- Holds a sheet cover clear of live heater terminals under a pump's boiler, and clamps the heat shield beneath it.
- Datum: the heat shield's outer face.
- Below: an M12 stud stands 14 mm out through a 14.5 mm hole in the shield. The shield lies on the stud's nut.
- Above: a 1.5 mm cover, held by an M5 screw that enters 8 mm.
- Terminal tips reach 16 mm and need at least 12 mm of air to the cover.
- Everything, screw heads included (6 mm with cover and washer), must stay within 38 mm.
- Hot, dry air; undone at every heater change.
- 180 a year.

Length comes first. The terminals need at least 28 mm, and the 38 mm limit less cover and screw allows 32. I take 30 mm, which leaves 14 mm of air.

The post is cut from stainless hexagon bar, 19 mm across flats. It needs no turning outside, takes a spanner, and should still unscrew after many heats. The flats overlap the shield's 14.5 mm hole by more than 2 mm all round, so the post clamps the shield against the nut.

One end is tapped M12, 16 mm deep, so the 14 mm of stud never bottoms and the post seats on the shield. The other end is tapped M5. A 4.2 mm hole, the M5 tapping size, runs right through and keeps both threads on one axis.

CAD program (CadQuery, mm):

```python
"""Cover post."""

import math

import cadquery as cq

POST_L = 30
POST_M5 = 11
POST = (19, POST_L, 12, 1.75, 16)


def drilled(d, depth):
    """What a twist drill takes out, downward from z = 0."""
    return (
        cq.Workplane("XZ")
        .polyline([(0, -depth - 0.3 * d), (d / 2, -depth), (d / 2, 0), (0, 0)])
        .close()
        .revolve(360, (0, 0, 0), (0, 1, 0))
    )


def pillar(af, length, d, pitch, depth):
    """The large thread at z = 0, M5 at the other end."""
    drill = drilled(round(d - pitch, 1), depth + 3)
    return (
        cq.Workplane("XY")
        .polygon(6, af / math.cos(math.pi / 6))
        .circle(4.2 / 2)
        .extrude(length)
        .cut(drill.rotate((0, 0, 0), (1, 0, 0), 180))
        .faces("<Z")
        .workplane(origin=(0, 0, 0))
        .hole(d, depth)
        .faces(">Z")
        .workplane(origin=(0, 0, length))
        .hole(5, POST_M5)
    )


result = pillar(*POST)
```
